- Holds a rubber wire conduit above a welding boom, where it climbs toward the head.
- Datum: the point midway between two M8 threads, 38 mm apart on a level line; the part lies against a flat spacer there.
- The conduit passes 232 mm above the datum, sloping at 35 degrees, up to the right as seen from the front.
- It is held by a bought plastic pipe clamp to DIN 3015: 30 mm along the conduit, 42 across, with two M6 screws 26 mm apart across the conduit. The clamp needs a flat seat under its whole face, and its screws go in from the front.
- Allow 50 N at the clamp in any direction, as the moving head tugs at the conduit.
- One per machine, 30 a year; indoor, dusty.

A flat strip does this without a bend: S235, 6 mm thick, 60 wide and 282 high, laser cut.

The clamp sets the width and the top. Turned through 35 degrees it covers 49 mm across and 52 in height, so 60 mm of width and 30 mm above the conduit's centre support all of it. Its two M6 holes are tapped in the strip on a line square to the conduit, 7.5 mm to either side of the centre line. Six millimetres give them a full diameter of thread, and no loose nuts are needed behind.

A tug of 50 N square to the strip bends it with 50 x 232 = 11,600 N·mm, or 32 N/mm², and moves the clamp by about 1 mm, which a rubber conduit does not mind. Two 9 mm holes take the M8 screws, with 20 mm of plate below their centres.

The model, in CadQuery:

```python
"""Tall conduit stay."""

import cadquery as cq

CLEAR = {4: 4.5, 5: 5.5, 6: 6.6, 8: 9, 10: 11, 12: 13.5, 16: 17.5}
CONDUIT_D = 15
SMALL_CLAMP = (42, 16, CONDUIT_D, 26, 0)
STAY_W = 60
STAY_T = 6
STAY_BOLT_X = (-19, 19)
STAYS = [(725, 58, 12), (1335, 232, 35)]  # x, clamp above the bolts, slope of the conduit


def conduit_stay(rise, slope):
    plate = (
        cq.Workplane("XZ")
        .center(0, (rise + 10) / 2)
        .rect(STAY_W, rise + 50)
        .extrude(STAY_T)
        .edges("|Y")
        .fillet(3)
    )
    bolt_holes = (
        cq.Workplane("XZ")
        .pushPoints([(x, 0) for x in STAY_BOLT_X])
        .circle(CLEAR[8] / 2)
        .extrude(STAY_T)
    )
    clamp_holes = (
        cq.Workplane("XZ")
        .center(0, rise)
        .polarArray(SMALL_CLAMP[3] / 2, 90 + slope, 360, 2)
        .circle(6 / 2)
        .extrude(STAY_T)
    )
    return plate.cut(bolt_holes).cut(clamp_holes)


result = conduit_stay(*STAYS[1][1:])
```
